Between the lid of a laser transmitter and the metal roof of an optical module's housing, heat has to cross a gap that varies a little from one module to the next. The lid is 5.6 x 11 mm, the gap is 0.75 mm when the housing is closed, and 2.4 W must pass with no more than 5 K of drop, at housing temperatures of 0 to 70 °C. The part is placed by hand on the roof before the board goes in, must stay there upside down or upright, and is needed 100,000 times a year.

A soft pad fills a gap that varies, and its own tack holds it to the roof. I use silicone filled with ceramic to 8 W/mK, cut from 1.0 mm sheet with a steel-rule die.

Closing the housing squeezes it to 0.75 mm, or by 25%. That keeps it in contact if the gap comes out somewhat wider.

It measures 5.1 x 10.5 mm, 0.25 mm inside the lid on every side, which leaves that much for error in placing it. The corners have a 0.5 mm radius. The drop is 2.4 W x 0.75 mm / (8 W/mK x 53 mm²) = 4.2 K, within the 5 K allowed.

The part in FreeCAD (millimetres):

```python
"""Transmitter pad."""

import FreeCAD as App
import Part
from FreeCAD import Vector

LASER = (5.6, 11, 3.5)
PAD = 1.0
PAD_MARGIN = 0.25
PAD_R = 0.5


def block(length, width, high, corner):
    box = Part.makeBox(length, width, high, Vector(-length / 2, -width / 2, 0))
    upright = [
        e for e in box.Edges
        if abs(e.Vertexes[0].Z - e.Vertexes[1].Z) > high / 2
    ]
    return box.makeFillet(corner, upright)


part = LASER

result = block(part[0] - 2 * PAD_MARGIN, part[1] - 2 * PAD_MARGIN, PAD, PAD_R)
Part.show(result)
```
